This part holds eight RJ45 jacks (IEC 60603-7, latch down) in a dry indoor patch panel. From its centre, z running back from the port faces: ports at x ±11.4, ±27.8, ±44.2, ±60.6, tops at y -2.7; a sheet with its back at z 6.9, two 64.65 x 17.3 windows at (±36, -6.15) and 2.5 mm tapping screws at (±67, 12), (0, -6.15); a board at z 17, with a 2.3 hole at (0, 3.4), 2.9 x 2.3 slots at (±68, 3.4), screws at (±36, 3.4) and contact tails 1 mm proud at y ±10, ±14; cover ledges at z 20.4, 17 from the centre line, at x ±35, ±67.9 above and 0, ±67.9 below; label clips that catch at (±60.8, 12), z 12.5. Spring tips 0.45 wide stand 1.02 apart. Punching presses 222 N forwards, a cord pulls 50 N. Our moulds have no slides. 120,000 a year.

Both large forces point forwards, so a 1.6 mm floor lies against the back of the sheet and passes them straight into it. Jack walls, a rib and posts carry the board, and are cut away where the contact tails hang through.

The material is PC-ABS V0, injection moulded: tough enough for latch arms and able to fill thin ribs. The combs need that. Their 0.55 mm slots leave 0.05 mm on each side of a spring, and the ribs between are only 0.47 mm thick, so the combs are kept 1.2 mm deep.

At the mouth, each plug latch hooks behind two catches. If one takes the whole 50 N, its root of 1.9 x 2.4 mm sees 11 MPa in shear.

Seven arms, 6.7 x 1.6 mm at the root, hook over the cover's ledges. A window in the floor under every hook lets the mould form its underside without a slide. Three 2.2 mm pegs place the board, one in the round hole and two in the slots.

CAD program (FreeCAD, mm):

```python
"""Jack housing. Eight jacks on a floor that bears on the frame, with ribs under the board and latches for the cover."""

from math import radians, tan
import FreeCAD as App
import Part
from FreeCAD import Vector

SHEET = 1.9
FACE = 5  # the jacks stand this far out of the frame
BACK = FACE + SHEET
GAP = 0.3  # between a moulding and the coated sheet
MODULE_L = 145.4
MODULE_W = 37.8
SKIRT_Z = 14.5
COVER_TOP = 22
DRAFT, WALL, PLATE, PLAY, LEAD_IN = 0.5, 1.4, 1.6, 0.2, 0.3
SLOPE = tan(radians(DRAFT))
FLOOR_BEVEL = 30  # clears the frame's bends
BOARD_Z = 17
FLOOR_TOP = BACK + PLATE
CEILING = COVER_TOP - PLATE
PORT_PITCH, GROUP_X, PIN_PITCH = 16.4, 36, 1.02
PORTS = [x + (1.5 - i) * PORT_PITCH for x in (GROUP_X, -GROUP_X) for i in range(4)]
PORT_W, PORT_H, PORT_TOP = 12.05, 7, -2.7  # at the mouth: 11.9 x 6.85 at the stop
LATCH_W, LATCH_H, TAB_W, TAB_H = 6.3, 8.5, 4.06, 10.4
CATCH_Z, STOP_Z, STOP_H, SEAT_Z = 2.4, 8.6, 2.4, 11
POCKET_W, POCKET_H = 10, 6.5
BLADES = [(4.5 - n) * PIN_PITCH for n in range(1, 9)]
COMB_H, COMB_Z, COMB_FLOOR, COMB_SLOT, COMB_MOUTH = 3.5, 3.7, 2.5, 0.55, 0.75
PORT_Y, NOSE_Y = PORT_TOP - PORT_H / 2, PORT_TOP + (COMB_H - TAB_H) / 2
NOSE_L, NOSE_W = 3 * PORT_PITCH + PORT_W + 2 * WALL, TAB_H + COMB_H + 2 * WALL
NOSES = [(-GROUP_X, NOSE_Y), (GROUP_X, NOSE_Y)]
WINDOW_R = 1
TAIL_OUT = 1
INNER_Y = 10
OUTER_Y = 14
TAIL_ROOM = 2.2
RIB_Y = (INNER_Y + OUTER_Y) / 2
RIB_T = 1.2
CORNER_X, MIDDLE_X = 67.9, 35
LATCHES = [(x, 1) for x in (-CORNER_X, -MIDDLE_X, MIDDLE_X, CORNER_X)] + [(x, -1) for x in (-CORNER_X, 0, CORNER_X)]
ARM_W, ARM_T, ARM_TAPER, HOOK_H, HOOK_Y, NOTCH_W = 5.6, 1.6, 2.5, 2, 16.2, 6.8
ARM_Y = MODULE_W / 2 - ARM_T
ARM_ROOT = 10.5
HOOK_Z = CEILING + 0.25
HOOK_WINDOW = 2
SCREW_X = 67
PILOT_D = 2.05
BOSS_D = 5.5
SCREWS = [(-SCREW_X, RIB_Y), (0, NOSE_Y), (SCREW_X, RIB_Y)]
FIX_Y = 3.4
BOARD_SCREWS = [(-GROUP_X, FIX_Y), (GROUP_X, FIX_Y)]
PEG_X, PEG_D, PEG_H, POST_D = 68, 2.2, 2.8, 3.4
PEGS = [(-PEG_X, FIX_Y), (0, FIX_Y), (PEG_X, FIX_Y)]
LABEL_Y = RIB_Y
CLIP_X = 61
CLIP_SLOT = (2.6, 4.4)
TIE_TOP, TIE_X = 12.5, CLIP_X - PLAY
CLIP_SLOTS = [(s * (TIE_X + CLIP_SLOT[0] / 2), LABEL_Y) for s in (1, -1)]


def box(x, y, z, width, depth, height):
    """A straight box on z, centred on (x, y)."""
    return Part.makeBox(width, depth, height, Vector(x - width / 2, y - depth / 2, z))


def block(x, y, z, width, depth, height, taper=DRAFT):
    """A box centred on (x, y) that narrows from z to z + height; height may be negative."""
    inset = abs(height) * tan(radians(taper))
    w, d = width / 2, depth / 2
    wedge = Part.makeWedge(-w, 0, -d, inset - d, inset - w, w, abs(height), d, d - inset, w - inset)
    return wedge.rotated(Vector(), Vector(1, 0, 0), 90 if height > 0 else -90).translated(Vector(x, y, z))


def pin(x, y, z, radius, height):
    """A round pin that narrows from z to z + height; height may be negative."""
    return Part.makeCone(radius, radius - abs(height) * SLOPE, abs(height), Vector(x, y, z), Vector(0, 0, height))


def prism(points, direction):
    return Part.Face(Part.makePolygon([*points, points[0]])).extrude(direction)


def sided(y):
    """Points at the latches, y out from the module's middle."""
    return [(x, side * y) for x, side in LATCHES]


def mirrored(edge):
    """Corners of a symmetric outline, from those of its right edge."""
    return [*edge, *[(-x, z) for x, z in reversed(edge)]]


def snap_arm(root, hook, width, thickness, barb):
    """A leaning, tapered arm from z = root to z = hook, whose bevelled barb points to -y."""
    top, taper = hook + HOOK_H, tan(radians(ARM_TAPER))
    profile = [(0, root), (thickness, root), (thickness - (top - root) * SLOPE, top), (thickness / 4, top),
               (-barb, hook + HOOK_H / 5), (-barb, hook), ((root - hook) * SLOPE, hook)]
    front = mirrored([(width / 2 + (hook - root) * taper, root), (width / 2 - HOOK_H * taper, top)])
    reach = 2 * (thickness + barb)
    arm = prism([Vector(-width, y, z) for y, z in profile], Vector(2 * width, 0, 0))
    return arm.common(prism([Vector(x, -reach, z) for x, z in front], Vector(0, 2 * reach, 0)))


def port_room():
    # What one RJ45 port takes out of the housing
    port = block(0, PORT_Y, 0, PORT_W, PORT_H, SEAT_Z)
    # shoulders that stop the plug's body
    port = port.cut(box(0, PORT_TOP - PORT_H, STOP_Z, PORT_W, 2 * STOP_H, SEAT_Z - STOP_Z))
    rooms = []
    # stepped slot for the plug's latch; its back is the catch
    for width, height in ((LATCH_W, LATCH_H - PORT_H / 2), (TAB_W, TAB_H - PORT_H / 2)):
        rooms.append(box(0, PORT_Y - height / 2, 0, width, height, CATCH_Z))
    for width, y0, y1, z in ((LATCH_W + PLAY, PORT_TOP - TAB_H - PLAY, PORT_Y, CATCH_Z),  # latch channel
                             (POCKET_W, PORT_Y, PORT_TOP + COMB_H, COMB_Z),  # room for the springs to rise
                             (POCKET_W, PORT_Y, PORT_TOP + POCKET_H, FLOOR_TOP),  # for their legs and carrier
                             (PORT_W, PORT_TOP - PORT_H, PORT_TOP, SEAT_Z)):  # behind the shoulders
        rooms.append(block(0, (y0 + y1) / 2, BOARD_Z, width, y1 - y0, z - BOARD_Z))
    # the comb keeps each spring in line with its blade; it is shallow, so that its ribs fill
    slot = mirrored([(COMB_SLOT / 2, COMB_FLOOR), (COMB_SLOT / 2, COMB_Z - LEAD_IN), (COMB_MOUTH / 2, COMB_Z)])
    for blade in BLADES:
        rooms.append(prism([Vector(blade + x, PORT_TOP - PLAY, z) for x, z in slot], Vector(0, COMB_H, 0)))
    return port.multiFuse(rooms).removeSplitter()


def boxes(z, top):
    """A wall round each port, and bosses for the board's screws, from z to top; sized at the floor's top."""
    grow = (FLOOR_TOP - z) * SLOPE
    walls = [pin(x, y, z, BOSS_D / 2 + grow, top - z) for x, y in BOARD_SCREWS]
    for width, y0, y1 in ((PORT_W, PORT_TOP - PORT_H, PORT_TOP), (LATCH_W + PLAY, PORT_TOP - TAB_H, PORT_Y),
                          (POCKET_W, PORT_Y, PORT_TOP + POCKET_H)):
        for x in PORTS:
            walls.append(block(x, (y0 + y1) / 2, z, width + 2 * (WALL + grow), y1 - y0 + 2 * (WALL + grow), top - z))
    return walls[0].multiFuse(walls[1:])


def rounded_nose():
    """A nose with rounded corners, centred on the origin, that narrows from the floor to z = 0."""
    radius, inset = WINDOW_R - GAP, BACK * SLOPE
    x, y = NOSE_L / 2 - radius, NOSE_W / 2 - radius
    along = mirrored([(NOSE_L / 2 - inset, 0), (NOSE_L / 2, BACK)])
    across = mirrored([(NOSE_W / 2 - inset, 0), (NOSE_W / 2, BACK)])
    body = prism([Vector(u, -y, z) for u, z in along], Vector(0, 2 * y, 0))
    parts = [prism([Vector(-x, v, z) for v, z in across], Vector(2 * x, 0, 0))]
    corner = Part.makeCone(radius - inset, radius, BACK, Vector(), Vector(0, 0, 1), 90)
    for sx, sy, angle in ((1, 1, 0), (-1, 1, 90), (-1, -1, 180), (1, -1, 270)):
        parts.append(corner.rotated(Vector(), Vector(0, 0, 1), angle).translated(Vector(sx * x, sy * y, 0)))
    return body.multiFuse(parts).removeSplitter()


port, latch = port_room(), snap_arm(FLOOR_TOP, HOOK_Z, ARM_W, ARM_T, ARM_Y - HOOK_Y)

# floor, with a window under each hook and slots for the label holder
housing = block(0, 0, FLOOR_TOP, MODULE_L, MODULE_W, -PLATE, FLOOR_BEVEL)
housing = housing.cut(
    [box(x, y, BACK, NOTCH_W, HOOK_WINDOW, PLATE) for x, y in sided(ARM_Y - HOOK_WINDOW / 2)]
    + [box(x, y, BACK, *CLIP_SLOT, PLATE) for x, y in CLIP_SLOTS]
)

# noses, cored out between the ports
nose = rounded_nose()
cores = [block(x, y, FLOOR_TOP, NOSE_L - 2 * WALL, NOSE_W - 2 * WALL, WALL - FLOOR_TOP) for x, y in NOSES]
housing = housing.multiFuse([nose.translated(Vector(x, y, 0)) for x, y in NOSES]).cut(cores)

# jack walls, rib, bosses and posts carry the board
height = BOARD_Z - FLOOR_TOP
# the walls and the board's bosses reach down into the noses, but not through the floor
room = box(0, 0, FLOOR_TOP, MODULE_L, MODULE_W, height).multiFuse(cores)
pegs = []
for x, y in PEGS:
    peg = Part.makeCylinder(PEG_D / 2, PEG_H, Vector(x, y, BOARD_Z))
    pegs.append(peg.makeChamfer(LEAD_IN, [max(peg.Edges, key=lambda edge: edge.CenterOfMass.z)]))
housing = housing.fuse(boxes(WALL, BOARD_Z).common(room))
housing = housing.multiFuse(
    [block(0, RIB_Y, FLOOR_TOP, 2 * PORTS[1] + PORT_PITCH, RIB_T, height)]
    + [pin(x, y, FLOOR_TOP, BOSS_D / 2, height) for x, y in SCREWS]
    + [pin(x, y, FLOOR_TOP, POST_D / 2, height) for x, y in PEGS]
)
housing = housing.multiFuse(pegs)

# ties from the jacks to the rib and the bosses; the label holder catches on the ends of the last
height = TIE_TOP - FLOOR_TOP
tie_y = PORT_TOP + POCKET_H + WALL / 2
ties = [(x, (tie_y + RIB_Y) / 2) for x in (*PORTS[1:-1], SCREW_X - RIB_T, RIB_T - SCREW_X)]
housing = housing.multiFuse(
    [block(x, y, FLOOR_TOP, RIB_T, RIB_Y - tie_y, height) for x, y in ties]
    + [block(0, NOSE_Y, FLOOR_TOP, 2 * PORTS[3] - PORT_W - WALL, RIB_T, height),
       block(0, LABEL_Y, FLOOR_TOP, 2 * TIE_X, RIB_T, height)]
)

# outer wall
height = SKIRT_Z - PLAY - FLOOR_TOP
inset = 2 * (WALL - height * SLOPE)
housing = housing.fuse(
    block(0, 0, FLOOR_TOP, MODULE_L, MODULE_W, height)
    .cut(block(0, 0, FLOOR_TOP + height, MODULE_L - inset, MODULE_W - inset, -height))
)

# open beside each latch
height = SKIRT_Z - ARM_ROOT
spread = 2 * height * SLOPE
housing = housing.cut([
    block(x, y, SKIRT_Z, NOTCH_W + 2 * ARM_T + 2 * PLAY + spread, 4 * ARM_T + spread, -height)
    for x, y in sided(MODULE_W / 2)
])

# room for the IDC tails
depth = TAIL_OUT + 2 * PLAY
housing = housing.cut([
    box(0, s * y, BOARD_Z - depth, MODULE_L, TAIL_ROOM, 2 * depth) for y in (INNER_Y, OUTER_Y) for s in (1, -1)
])

for x in PORTS:
    housing = housing.cut(port.translated(Vector(x, 0, 0)))

housing = housing.cut(
    [pin(x, y, BACK, PILOT_D / 2, BOARD_Z - BACK) for x, y in SCREWS]
    + [pin(x, y, BOARD_Z, PILOT_D / 2, FLOOR_TOP - BOARD_Z) for x, y in BOARD_SCREWS]
)

for x, side in LATCHES:
    arm = latch.translated(Vector(0, ARM_Y, 0)).rotated(Vector(), Vector(0, 0, 1), 90 - 90 * side)
    housing = housing.fuse(arm.translated(Vector(x, 0, 0)))

result = housing.removeSplitter()
Part.show(result)
```
